A small camera looks out through the nose of a mini quadcopter. This part closes the nose round the lens and holds the camera square. Datum: the lens axis at the camera's front face, with x forward.

- Camera: 8 x 8 x 3 mm behind the datum. Its lens is 6 mm in diameter and reaches 3.1 forward.
- Nose wall: 1.1 mm thick, outer face at x 2.6 at its top edge, leaning back 0.35 over 10.7 of height.
- The wall has a notch 9.6 mm wide, from 4.3 below the axis up to its open top edge, 4.5 above the axis. Another shell closes the top there.
- The floor inside lies 5.1 below the axis.
- A foam strip behind the camera, 10 mm wide and 1 mm thick, is squeezed to 0.7 and pushes it forward. The part must not leave through the notch.
- Camera and part are lowered in together from above.
- The lens must be shielded when the nose hits a wall.
- Quantity: 200,000 a year.

The foam already pushes everything forward, so the cover needs no screws or clips. A panel 9.4 mm wide fills the notch. A flange behind it, 10.6 mm wide, bears on the inside of the wall and can't pass through. The flange's front leans as the wall does, so it bears over its whole height.

Two cheeks, 8.1 mm apart, reach back 2.9 mm along the camera and leave 0.05 mm a side. They stop 0.1 mm short of its back. The foam is wider than the camera and touches their ends too, but it is squeezed by 0.3 mm on the camera and only 0.2 on them, so the camera stays pressed against the flange.

A bezel 8.2 mm across surrounds the lens. Its front stands 0.2 mm ahead of the lens and meets a wall first. The lens hole widens from 6.2 to 6.4 mm toward the back, which guides the lens in and gives the mould its draft. The part is moulded in ABS and drawn along the lens axis, without slides.

The part in CadQuery (millimetres):

```python
"""Camera cover. Here forward is -x, and the brief's datum lies at x -35.4, y 0, z 14.9."""

import cadquery as cq

HULL = 1.1
GAP = 0.1
BELLY = 8.7
SEAM = 19.4
FLOOR = BELLY + HULL
NOSE = [(-38, 7, 2.5), (-31, 14.2, 4)]
BELLY_LEAN = 0.35
LENS_Z = 14.9
CAMERA_X = -35.4
CAMERA_SIDE = 8
CAMERA_T = 3
LENS_D = 6
COVER_HALF, COVER_LOW, COVER_FRONT, COVER_FLANGE = 4.7, 10.7, -38.1, -36.5
BEZEL_D, BEZEL_H, COVER_LAP = 8.2, 0.6, 0.6


def make_camera_cover():
    """A panel with a bezel that fills the notch in the nose; its flange leans as the wall does, and two cheeks hold the camera."""
    low, high = FLOOR + 0.3, SEAM - 0.05
    wall = [(NOSE[0][0] + HULL + BELLY_LEAN * (SEAM - z) / (SEAM - BELLY) + 0.01, z) for z in (high, low)]

    panel = cq.Workplane("XY", origin=(COVER_FRONT, 0, COVER_LOW)).box(
        COVER_FLANGE - COVER_FRONT, 2 * COVER_HALF, high - COVER_LOW, centered=(False, True, False)
    )
    flange = (
        cq.Workplane("XZ")
        .polyline([*wall, (CAMERA_X, low), (CAMERA_X, high)])
        .close()
        .extrude(COVER_HALF + COVER_LAP, both=True)
    )
    cover = panel.union(flange)

    inner, outer = CAMERA_SIDE / 2 + GAP / 2, COVER_HALF + COVER_LAP - GAP
    width, height = outer - inner, high - low - 2 * GAP
    for side in (1, -1):
        cheek = (
            cq.Workplane("YZ", origin=(CAMERA_X, side * (inner + outer) / 2, (low + high) / 2))
            .rect(width, height)
            .workplane(offset=CAMERA_T - GAP)
            .rect(width - 2 * 0.04, height - 2 * 0.04)
            .loft(ruled=True)
        )
        cover = cover.union(cheek)

    front, forward = cq.Vector(COVER_FRONT - BEZEL_H, 0, LENS_Z), cq.Vector(1, 0, 0)
    bezel = cq.Solid.makeCone(BEZEL_D / 2 - 0.2, BEZEL_D / 2, BEZEL_H, front, forward)
    lens = cq.Solid.makeCone(
        LENS_D / 2 + GAP, LENS_D / 2 + 2 * GAP, CAMERA_X - COVER_FRONT + BEZEL_H, front, forward
    )
    return cover.union(cq.Workplane(obj=bezel)).cut(cq.Workplane(obj=lens))


result = make_camera_cover()
```
